A quadcopter's centre frame needs its top plate, 100 a year for outdoor use; walls and canopy seal follow its edge, an octagon 326 × 174 mm with 95 mm ends. From its centre, x lengthwise, M3 screws hold spacers (±145, ±31), webs (±29 and ±65, ±71), canopy posts (-134, 0), (141, 0), (-10, ±53) and dampers (3 and 47, ±51), M4 screws hold ribs (±18, ±54.3 and ±79.3), and M5 bolts pass at (±77, ±71). Arms meet the edge at (±130.2, ±73.2), 52° from x, each pushing with 860 N through four M3 screws 8 and 40 mm inboard, 11 mm either side, and below lie a 100 × 84 mm board (0, 0), two 44 × 30 mm regulators (-88, ±16) and a 58 × 44 mm radio (100, 0), which must come out upwards.

The plate works in its own plane, so it can be thin and flat. I use 1.5 mm 7075-T6, laser-cut with all its holes and anodised; no forming or tooling is needed.

In flight the arm screws set the highest local load: 860 N over four screws is 215 N each, or 48 MPa on 3 × 1.5 mm of hole wall.

Three hatches serve the electronics. The middle one is 108 × 88 mm, which leaves the board 4 mm at each end and 2 mm at each side. The radio's is 68 × 48 mm. The regulators share one of 64 × 48 mm and are lifted and shifted inwards one at a time. Bars 10 mm wide remain between the hatches.

Beside the middle hatch, 86 mm of width is left, 68 mm at the rib holes. Two arms push lengthwise with 2 × 860 × cos 52° = 1.06 kN, and the webs raise this to 1.3 kN, about 13 MPa there. Hatch corners have a 6 mm radius. Screw holes are 3.4, 4.5 and 5.5 mm.

CAD program (build123d, mm):

```python
"""Upper plate."""

import math
from build123d import *

MOTOR_XY = 334                              # rotor axes, at the corners of a square
ARM_Z, ARM_ANGLE, ARM_REACH = 428, 52, 331  # arm axis: height, angle from x, body to rotor axis
CORNERS = [(-1, -1), (1, -1), (1, 1), (-1, 1)]  # front left, rear left, rear right, front right
COS, SIN = math.cos(math.radians(ARM_ANGLE)), math.sin(math.radians(ARM_ANGLE))
ROOT_X, ROOT_Y = MOTOR_XY - ARM_REACH * COS, MOTOR_XY - ARM_REACH * SIN
M3_CLEAR = 3.4
M4_CLEAR = 4.5
M5_CLEAR = 5.5
BODY_X, BODY_Y, BODY_R = 163, 87, 6
PLATE_T, DECK_GAP = 1.5, 42
LOWER_TOP = ARM_Z - DECK_GAP / 2
LOWER_UNDER = LOWER_TOP - PLATE_T
END_SPACER = (145, 31)
WEB_X = 47
WEB_SPAN = 36
UPPER_WINDOWS = [(0, 0, 108, 88), (-96, 0, 64, 48), (98, 0, 68, 48)]  # x, y, length, width: hatches for board, regulators and radio
TRAY_POST = (77, 71)
DIMPLES = [(-10, -53), (-10, 53), (141, 0)]
CANOPY_SCREWS = [*DIMPLES, (-134, 0)]
ROOT_ROWS, ROOT_SCREW_Y = (-8, -40), 11
SKID_Y = 225
FOAM_D = 26
SKID_Z = FOAM_D / 2
LEG_ANGLE = 20.5
LEG_TOP_Y = SKID_Y - (LOWER_UNDER - SKID_Z) * math.tan(math.radians(LEG_ANGLE))
LEG_SCREW_X = 18
LEG_SCREWS = (-24, 1)
PILOT_X = 25
DAMPER_AT = (22, 51)
UP = (Align.CENTER, Align.CENTER, Align.MIN)
DOWN = (Align.CENTER, Align.CENTER, Align.MAX)


def four(x, y, about=0, across=0):
    return [(about + sx * x, across + sy * y) for sx, sy in CORNERS]


def on_arm(corner, along, across):
    """A point of an arm's frame in the plan of the body."""
    return corner[0] * (ROOT_X + along * COS - across * SIN), corner[1] * (ROOT_Y + along * SIN + across * COS)


ROOT_SCREWS = [(x, s * ROOT_SCREW_Y) for x in ROOT_ROWS for s in (-1, 1)]
ROOT_HOLES = [on_arm(corner, *p) for corner in CORNERS for p in ROOT_SCREWS]
RIB_HOLES = [p for y in LEG_SCREWS for p in four(LEG_SCREW_X, LEG_TOP_Y + y)]
WEB_HOLES = [p for s in (-1, 1) for p in four(WEB_X + s * WEB_SPAN / 2, TRAY_POST[1])]
SPACERS, TRAY_POSTS = four(*END_SPACER), four(*TRAY_POST)
FRAME_HOLES = ROOT_HOLES + WEB_HOLES + SPACERS


def octagon(inset=0.0, radius=BODY_R):
    """The body's plan: its cut corners stand square to the arms."""
    face, x, y = ROOT_X * COS + ROOT_Y * SIN - inset, BODY_X - inset, BODY_Y - inset
    quarter = [(x, (face - x * COS) / SIN), ((face - y * SIN) / COS, y)]
    half = quarter + [(-u, v) for u, v in quarter[::-1]]
    with BuildSketch() as plan:
        Polygon(*half, *[(-u, -v) for u, v in half], align=None)
        fillet(plan.vertices(), radius)
    return plan.sketch


def drilled(points, d, z, depth):
    """Holes along z in the part that is being built: from z down, or up for a negative depth."""
    with Locations(*[(x, y, z) for x, y in points]):
        Cylinder(d / 2, abs(depth), align=DOWN if depth > 0 else UP, mode=Mode.SUBTRACT)


holes = [(CANOPY_SCREWS + four(*DAMPER_AT, PILOT_X), M3_CLEAR)]
windows = UPPER_WINDOWS

with BuildPart() as plate:
    with BuildSketch():
        add(octagon())
        for x, y, length, width in windows:
            with Locations((x, y)):
                RectangleRounded(length, width, 6, mode=Mode.SUBTRACT)
    extrude(amount=PLATE_T)
    for places, d in [*holes, (FRAME_HOLES, M3_CLEAR), (RIB_HOLES, M4_CLEAR), (TRAY_POSTS, M5_CLEAR)]:
        drilled(places, d, PLATE_T, PLATE_T)

result = plate.part
```
